- Job: carry one finger of a powered hand and house its screw drive. 1,200 a year.
- Datum: knuckle hinge axis; x across, y to the palm, z to the fingertip.
- Hinge pin Ø3 at the datum, in a fork 6.2 mm wide inside.
- Two rods, 4.0 mm apart, pivot on a Ø2.4 pin at y -3.3, z 4.4.
- M4 screw along z at y 1.05. Its washer, collar and Ø12 thrust bearing stack to 7.15 mm.
- Nut 6.2 wide, 10 long, corners R1.6, reaching 3.2 mm behind the screw axis. Its centre runs from z -14.1 to -24.0; both ends need a stop. Its link, 4.2 mm wide, leaves towards the finger.
- Mounting plate at y 8, with M2 threads at (x, z) = (-5, -12.5) and (5, -26).
- Motor plate: two M1.6 screws at ±(5.9, 4.8) from the screw axis.
- Room: 16 mm wide; circuit board at y -6. From behind, at x 0, the board is screwed on at z -22 (M2) and the back cover at z -11.5 (M1.6).
- Load: 1,360 N along the screw, 2,080 N on the hinge.

Hinge and screw pull against each other in a 16 mm slot, so I make one piece join them. It is milled from 7075-T6, 15 mm wide.

The hinge hub is 6.0 mm wide, leaving 0.1 mm each side in the fork; the pin presses on it with 2,080 / (3 × 6) = 116 MPa. Above it the tongue narrows to 3.8 mm, so that the rods pass on either side.

The nut runs in a pocket 6.3 mm wide and 20.5 mm long, open to the palm side, where the mounting plate closes it. That lets a cutter reach it and the nut drop in. The pocket's ends are the stops, about 0.3 mm beyond the working travel. A 4.6 mm slot lets the link out.

The bearing sits in a Ø12.1 bore from the lower end, against a 1.2 mm shoulder backed by solid metal on both sides of the pocket. Two countersunk M2 holes run through from the back, so the finger can be released from there.

CAD program (FreeCAD, mm):

```python
"""Knuckle bracket."""

import math
import FreeCAD as App
import Part
from FreeCAD import Vector

KNUCKLE_Y = -8
PITCH = {1.6: 0.35, 2: 0.4, 2.5: 0.45, 3: 0.5, 4: 0.7}
CLEAR = {1.6: 1.8, 2: 2.2, 2.5: 2.7, 3: 3.4}
SINK = 2.24  # ISO 10642 head, in diameters
ROD_PIN_RUN = 2.45
PIN = 3
LEAD_IN = 0.3
PLAY = 0.1
TONGUE = 3.8
ROD_T = 1
HUB_W = TONGUE + 2 * (PLAY + ROD_T)
ANCHOR_R, ANCHOR_ANGLE = 5.5, 127  # the rods' pivot on the bracket
KNUCKLE_HUB_R = 2.3
LINK_SIDE = 4.2
SCREW_D = 4
SCREW_Y = 1.05
NUT_W = 6.2
NUT_BACK = 3.2
NUT_R = 1.6
BRACKET_W, BRACKET_BACK, BRACKET_FRONT, BRACKET_TOP = 15, -5.7, -KNUCKLE_Y, -7.6
NECK_FRONT = 2.5
TONGUE_FOOT = -2
LINK_WAY = (LINK_SIDE + 0.4, 2.8)
GUIDE_FLOOR = SCREW_Y - NUT_BACK - PLAY / 2
PLATE_TAP = 3.6
POCKET_TOP, POCKET_END, SHOULDER_T = -8.8, -29.3, 1.2
THRUSTS = {"finger": (6, 12, 4.5), "thumb": (4, 9, 4)}  # bore, diameter and height of the thrust ball bearings F6-12M and F4-9M
COLLAR_H = 1.5
THRUST_WASHER_T = 1
END_PLAY = 0.15
STACK = {kind: height + COLLAR_H + END_PLAY + THRUST_WASHER_T for kind, (_, _, height) in THRUSTS.items()}
BRACKET_END = POCKET_END - SHOULDER_T - STACK["finger"]
PLATE_HOLE = (5.9, 4.8)
CHASSIS_SCREWS = ((-5, -12.5), (5, -26))
SHELL_SCREW_Z, BOARD_SCREW_Z = -11.5, -22
SHELL_THREAD = 1.6
CORNER_R = 1.6
X, Y, Z = Vector(1, 0, 0), Vector(0, 1, 0), Vector(0, 0, 1)
FAR = 120


def polar(radius, angle):
    return radius * math.cos(math.radians(angle)), radius * math.sin(math.radians(angle))


ANCHOR = polar(ANCHOR_R, ANCHOR_ANGLE)


def lobed(width, *circles):
    """A centred plate in the outline of a band laid anticlockwise round circles (y, z, radius); a negative radius is a hollow, 0 a corner."""
    following = circles[1:] + circles[:1]
    normals = []
    for (u, v, r), (u2, v2, r2) in zip(circles, following):
        normals.append(math.degrees(math.atan2(v2 - v, u2 - u) - math.acos((r - r2) / math.hypot(u2 - u, v2 - v))))

    def point(circle, angle):
        u, v, r = circle
        du, dv = polar(r, angle)
        return Vector(-width / 2, u + du, v + dv)

    edges = []
    for i, circle in enumerate(circles):
        before, after = normals[i - 1], normals[i]
        if circle[2]:
            turn = (after - before + 180) % 360 - 180
            arc = Part.Arc(point(circle, before), point(circle, before + turn / 2), point(circle, after))
            edges.append(arc.toShape())
        edges.append(Part.LineSegment(point(circle, after), point(following[i], after)).toShape())
    return Part.Face(Part.Wire(edges)).extrude(X * width)


def brick(xs, ys, zs):
    """A box between two values on each axis; one number is a centred width."""
    spans = [(-s / 2, s / 2) if isinstance(s, (int, float)) else sorted(s) for s in (xs, ys, zs)]
    return Part.makeBox(*(b - a for a, b in spans), Vector(*(a for a, _ in spans)))


def hole(at, way, d, depth=FAR):
    return Part.makeCylinder(d / 2, depth, at, way)


def cross_hole(at, d):
    return hole(Vector(-FAR / 2, *at), X, d)


def tapped(at, way, d, depth):
    """A blind thread, with three pitches of core hole under it."""
    return [hole(at, way, d, depth), hole(at, way, d - PITCH[d], depth + 3 * PITCH[d])]


def countersunk(at, way, d, depth):
    return [hole(at, way, CLEAR[d], depth), Part.makeCone(SINK * d / 2, 0, SINK * d / 2, at, way)]


def lead_in(at, way, d, size=LEAD_IN):
    return Part.makeCone(d / 2 + size, d / 2 - size, 2 * size, at, way)


def pin_seat(at, d, width, size=LEAD_IN):
    """A reamed hole along x, with a lead-in at both mouths."""
    mouths = [lead_in(Vector(side * width / 2, *at), X * -side, d, size) for side in (1, -1)]
    return [cross_hole(at, d)] + mouths


def plate_holes():
    """The two screws of a motor plate, about the drive's axis."""
    return [Vector(s * PLATE_HOLE[0], s * PLATE_HOLE[1], 0) for s in (1, -1)]


def screw_seat(kind, at, way):
    """Bore for a lead screw's washer, collar and thrust bearing."""
    return [
        hole(at, way, THRUSTS[kind][1] + PLAY, STACK[kind]),
        lead_in(at, way, THRUSTS[kind][1] + PLAY),
        hole(at, way, SCREW_D + PLAY, STACK[kind] + SHOULDER_T + 1),
    ]


bracket = brick(BRACKET_W, (BRACKET_BACK, BRACKET_FRONT), (BRACKET_END, BRACKET_TOP))  # drive housing
foot = (BRACKET_BACK, BRACKET_TOP, 0), (NECK_FRONT, BRACKET_TOP, 0)
tongue = lobed(TONGUE, *foot, (0, 0, KNUCKLE_HUB_R), (*ANCHOR, ANCHOR[0] - BRACKET_BACK))
bracket = bracket.fuse(tongue).removeSplitter()
hollow = (-KNUCKLE_HUB_R - CORNER_R - PLAY, TONGUE_FOOT + CORNER_R, -CORNER_R)  # room for the rods
hub = lobed(HUB_W, *foot, (0, 0, KNUCKLE_HUB_R), hollow, (BRACKET_BACK, TONGUE_FOOT, 0))
bracket = bracket.fuse(hub).removeSplitter()

cuts = pin_seat((0, 0), PIN, HUB_W)
cuts += pin_seat(ANCHOR, ROD_PIN_RUN, TONGUE)
guide = brick(NUT_W + PLAY, (GUIDE_FLOOR, GUIDE_FLOOR + 20), (POCKET_END, POCKET_TOP))  # the nut's guide; its ends are the finger's stops
cuts.append(guide.makeFillet(NUT_R, [e for e in guide.Edges if e.BoundBox.YLength > 1]))
cuts.append(brick(LINK_WAY[0], (LINK_WAY[1], 20), (POCKET_TOP - 1, BRACKET_TOP)))  # the link's way
cuts += screw_seat("finger", Vector(0, SCREW_Y, BRACKET_END), Z)
for at in plate_holes():
    cuts += tapped(at + Vector(0, SCREW_Y, BRACKET_END), Z, 1.6, PLATE_TAP)
for x, z in CHASSIS_SCREWS:
    cuts += countersunk(Vector(x, BRACKET_BACK, z), Y, 2, FAR)
for z, d in ((SHELL_SCREW_Z, SHELL_THREAD), (BOARD_SCREW_Z, 2)):
    cuts.append(hole(Vector(0, GUIDE_FLOOR, z), Y * -1, d))
for tool in cuts:
    bracket = bracket.cut(tool)

result = bracket.removeSplitter()
Part.show(result)
```
